Between an actuator's motor block and its servo motor there is a coupling to house. Take the block's rear face as zero, rearward positive; x is across and y up from the axis.
- Block: 78 mm square, with a recess 46 H7, 11 deep, and M5 threads, 12 deep, at (14, 29) and its three quarter-turn copies.
- Motor: face at 44.5, pilot 50 x 3, four M5 screws on a 70 circle at the diagonals, reaching 8.4 past the face.
- Coupling: 40 mm across, turning inside.
- Its motor-side clamp screw, with an 8.5 mm head and a 4 mm key, must be reached from below at x = 12, 32.5 behind the block; the other is tightened before this part goes on. The opening is closed in use, IP40.
- Stay within 42 mm of the axis, sideways and down.
- Torque 3.8 N m. Shafts must line up.
- The block is earthed to the motor through this part, bare metal on bare metal.
- 1,500 a year.

The section is the same from end to end, a square with a round hole, so I cut it from a hollow 6063-T6 extrusion and mill the ends. It is painted with the seats masked.

The outside follows the block's 78 mm square, with 7 mm corner chamfers. The 43 bore clears the coupling by 1.5. A 45.98 spigot, 3 long, centres it on the block, and a 50 mm recess, 3.5 deep, takes the motor's pilot without bottoming.

The screws to the block go in from the motor's end, their heads sunk 14 mm, so that a 40 mm screw reaches 9.5 mm into the block. The motor's own M5 threads take the corners.

Underneath, a 10.2 hole leads in to the clamp screw and passes its head as well as the key. Its outer 13 mm is threaded M12 for a plug. The skewed screw pattern puts the lower screw at x = -14, clear of this hole.

The part in CadQuery (millimetres):

```python
"""Motor adapter."""

import math
import cadquery as cq

STROKE = 200
OVERRUN = 2  # from each end of the stroke to its bumper
EDGE = 0.3  # broken edge; round the adapter's square ends it is cut but not drawn
LEAD_IN = 0.5
PILOT_PLAY = 0.02  # the least play of an h7 spigot in its H7 recess
DRILL_POINT = 140
PITCH = {2: 0.4, 3: 0.5, 5: 0.8, 8: 1.25, 12: 1.75, 16: 2}
TAP_DRILL = {2: 1.6, 3: 2.5, 5: 4.2, 8: 6.8, 12: 10.2, 16: 14}
CLEAR_D = {2: 2.4, 3: 3.4, 5: 5.5, 8: 9}
SINK_D = {2: 4.2, 3: 6, 5: 9.5, 8: 13.5}
TAP_ROOM = 3  # pitches of drilled hole under a thread
M5_DEPTH = 12
BODY_L = 324
COVER_X = 5
COVER_L = 33
COVER_LIP_L = 2
SCRAPER_L = 4
BUSH_L = 25
BUSH_Z = COVER_LIP_L + SCRAPER_L
BUMPER_SEAT_DEPTH = COVER_L - BUSH_Z - BUSH_L
BUMPER_T = 5
BUMPER_PROUD = BUMPER_T - BUMPER_SEAT_DEPTH
PISTON_L = 42
NUT_FLANGE_L = 11
THRUST_BEARING = (15, 35, 11)  # 7202: bore, outside, width; the pair is ground to take its preload when its rings are clamped face to face
LOCK_THREAD_L = 16
HOLDER_LIP_L = 4
BLOCK_W, BLOCK_CHAMFER, BLOCK_L, ADAPTER_L = 78, 7, 22, 44.5
BLOCK_ROOM_D = 46
ADAPTER_BORE, ADAPTER_SPIGOT_L, ADAPTER_SINK, ADAPTER_RECESS = 43, 3, 14, 3.5
ADAPTER_SCREW_AT = (14, 29)  # and at each quarter turn
ACCESS = 12
ACCESS_DEPTH = 13
HUB_L = 15
SPIDER_L = 12
PIP_H = 0.5
CLAMP_OUT = 12
PILOT_D = 50
MOTOR_PCD = 70
PISTON_X = COVER_X + COVER_L + BUMPER_PROUD + OVERRUN + STROKE
NUT_X = PISTON_X + PISTON_L
HOLDER_X = NUT_X + NUT_FLANGE_L + OVERRUN + BUMPER_PROUD
THRUST_X = HOLDER_X + HOLDER_LIP_L
LOCK_NUT_X = THRUST_X + 2 * THRUST_BEARING[2]
STUB_X = LOCK_NUT_X + LOCK_THREAD_L
SPIDER_X = STUB_X + HUB_L
MOTOR_HUB_X = SPIDER_X + SPIDER_L + 2 * PIP_H
ADAPTER_X = BODY_L + BLOCK_L
ACCESS_AT = (CLAMP_OUT, -BLOCK_W / 2, MOTOR_HUB_X + HUB_L / 2 - ADAPTER_X)


def grid(across, high):
    return [(sx * across / 2, sy * high / 2) for sx, sy in ((1, 1), (-1, 1), (-1, -1), (1, -1))]


def quarters(x, y):
    """A point and its copies at each quarter turn."""
    return [(x, y), (-y, x), (-x, -y), (y, -x)]


ADAPTER_BOLTS = quarters(*ADAPTER_SCREW_AT)
MOTOR_BOLTS = grid(MOTOR_PCD / math.sqrt(2), MOTOR_PCD / math.sqrt(2))


def point_length(d):
    return d / 2 / math.tan(math.radians(DRILL_POINT / 2))


def drilled_depth(size, depth):
    return depth + TAP_ROOM * PITCH[size]


def blind_hole(d, depth, drill, floor):
    """The room of a blind hole that is drilled to its floor, then tapped or reamed; from z = 0 downward."""
    return (
        cq.Workplane("XZ")
        .polyline([(0, 0), (d / 2, 0), (d / 2, -depth), (drill / 2, -depth), (drill / 2, -floor), (0, -floor - point_length(drill))])
        .close()
        .revolve(360, (0, 0), (0, 1))
        .val()
    )


def tapped_hole(size, depth):
    return blind_hole(size, depth, TAP_DRILL[size], drilled_depth(size, depth))


motor_thread = tapped_hole(5, M5_DEPTH)

# block and spigot
adapter = (
    cq.Workplane("XY")
    .box(BLOCK_W, BLOCK_W, ADAPTER_L, centered=(True, True, False))
    .edges("|Z")
    .chamfer(BLOCK_CHAMFER)
    .faces("<Z")
    .workplane(origin=(0, 0, 0))
    .circle((BLOCK_ROOM_D - PILOT_PLAY) / 2)
    .extrude(ADAPTER_SPIGOT_L)
    .faces("<Z")
    .edges()
    .chamfer(EDGE)
)

# motor's pilot recess, with a lead-in
adapter = (
    adapter.faces(">Z")
    .workplane(origin=(0, 0, 0))
    .circle(PILOT_D / 2)
    .cutBlind(-ADAPTER_RECESS)
    .faces(">Z")
    .edges("%CIRCLE")
    .chamfer(LEAD_IN)
)

# bore, screws and motor threads
adapter = (
    adapter.faces(">Z")
    .workplane(origin=(0, 0, 0))
    .hole(ADAPTER_BORE)
    .pushPoints(ADAPTER_BOLTS)
    .cboreHole(CLEAR_D[5], SINK_D[5], ADAPTER_SINK)
    .pushPoints(MOTOR_BOLTS)
    .eachpoint(lambda at: motor_thread.moved(at), useLocalCoordinates=True, combine="cut")
)

# access to the coupling's clamp screw
adapter = (
    adapter.faces("<Y")
    .workplane(origin=ACCESS_AT)
    .cboreHole(TAP_DRILL[ACCESS], ACCESS, ACCESS_DEPTH, BLOCK_W / 2)
)

result = adapter
```
